- Carriage plate of a vertical lift that pulls cardboard blanks down through folding plows, 20 times a minute.
- Datum: centre of the driving block, on the plane of the bushing blocks' tops.
- Four bushing blocks for 20 mm shafts sit at ±120 mm along the stroke and ±70 mm across. Each has four M6 threads on a 40 mm square.
- The driving block is 66 mm along the stroke and 44 mm across, with corners rounded to 6 mm, and stands 10.7 mm above the datum plane. It must push with 0.1 mm of play each way, yet stay free by 2 mm each way across, so that only the shafts guide.
- A cantilever arm ends in a flange, 80 x 86 mm, centred 124.6 mm above the datum, with four M8 clearance holes 56 mm apart along the stroke and 64 mm across.
- A tube clamp takes two M5 screws at ±7 mm, 90 mm to one side.
- Jam: 690 N along the stroke, 435 mm out from the block.
- 25 a year; dusty.

Four bushings on two shafts only run freely if their tops share one plane. I therefore mill the part from 6061 tooling plate, which starts flat, and bolt the arm on so that no weld heat reaches it.

The plate is 12.7 mm thick, 200 mm wide and 318.6 mm long, enough to cover the bushings and the arm's flange. A window of 66.2 x 48 mm takes the driving block: close along the stroke, 2 mm free on each side.

In a jam, 690 N at 435 mm puts about 1,250 N on the lower pair of bushings. At the window's upper edge, 153 mm from them, 152 mm of width is left, and the stress is 47 MPa (191,000 / 4,086 mm³), and it is about the same at the flange's lower edge. The alloy yields at about 275 MPa.

Sixteen 6.6 mm holes take the bushings' screws. The flange and clamp screw into M8 and M5 threads in the plate itself, so no nuts are needed behind it.

CAD program (CadQuery, mm):

```python
"""Lift plate."""

import cadquery as cq

BOTH = (-1, 1)
HEAVY = 12.7
CLEAR = {4: 4.5, 5: 5.5, 6: 6.6, 8: 9, 10: 11}
TUBE = 50.8
RODLESS = {"lift": (800, 1100, 64, 55, 19)}
DOG, DOG_PLAY, FLOAT = (66, 44), 0.1, 2  # floating drive: a dog on the carriage pushes in a window of the guided plate, and is free across it
TUBE_CLAMP_BOLTS = ((-7, 0), (7, 0))
BUSHING_BOLTS = [(a, b) for a in (-20, 20) for b in (-20, 20)]
LIFT_Z = 320
LIFT_W = 200
LIFT_SHAFT_Y = 70
LIFT_BUSHING_Z = 120
LIFT_MID_Z = LIFT_Z + RODLESS["lift"][1] / 2
LIFT_CARRIAGE_Z = LIFT_MID_Z - RODLESS["lift"][0] / 2
LIFT_ARM_TOP = 620
LIFT_ARM_Z, ARM_FLANGE, FLANGE_BOLTS = LIFT_ARM_TOP - TUBE / 2 - LIFT_CARRIAGE_Z, (80, 86), [(z, y) for z in (-28, 28) for y in (-32, 32)]
LIFT_CLAMP_Y = 10 - LIFT_W / 2


def dog_window():
    return (
        cq.Workplane("XY")
        .rect(DOG[0] + 2 * DOG_PLAY, DOG[1] + 2 * FLOAT)
        .extrude(HEAVY)
        .edges("|Z")
        .fillet(4)
    )


LIFT_BUSHINGS = [(a * LIFT_BUSHING_Z, b * LIFT_SHAFT_Y) for a in BOTH for b in BOTH]


def bushing_bolts(bushings):
    return [(x + dx, y + dy) for x, y in bushings for dx, dy in BUSHING_BOLTS]


x0 = -LIFT_BUSHING_Z - 32
x1 = LIFT_ARM_Z + ARM_FLANGE[0] / 2 + 2

carriage = (
    cq.Workplane("XY")
    .box(x1 - x0, LIFT_W, HEAVY, centered=(False, True, False))
    .translate((x0, 0, 0))
    .edges("|Z")
    .fillet(8)
    .cut(dog_window())
    .faces(">Z")
    .workplane(origin=(0, 0, 0))
    .pushPoints(bushing_bolts(LIFT_BUSHINGS))
    .hole(CLEAR[6])
    .pushPoints([(LIFT_ARM_Z + z, y) for z, y in FLANGE_BOLTS])
    .hole(8)
    .pushPoints([(z, -LIFT_CLAMP_Y) for z, _ in TUBE_CLAMP_BOLTS])
    .hole(5)
)

result = carriage
```
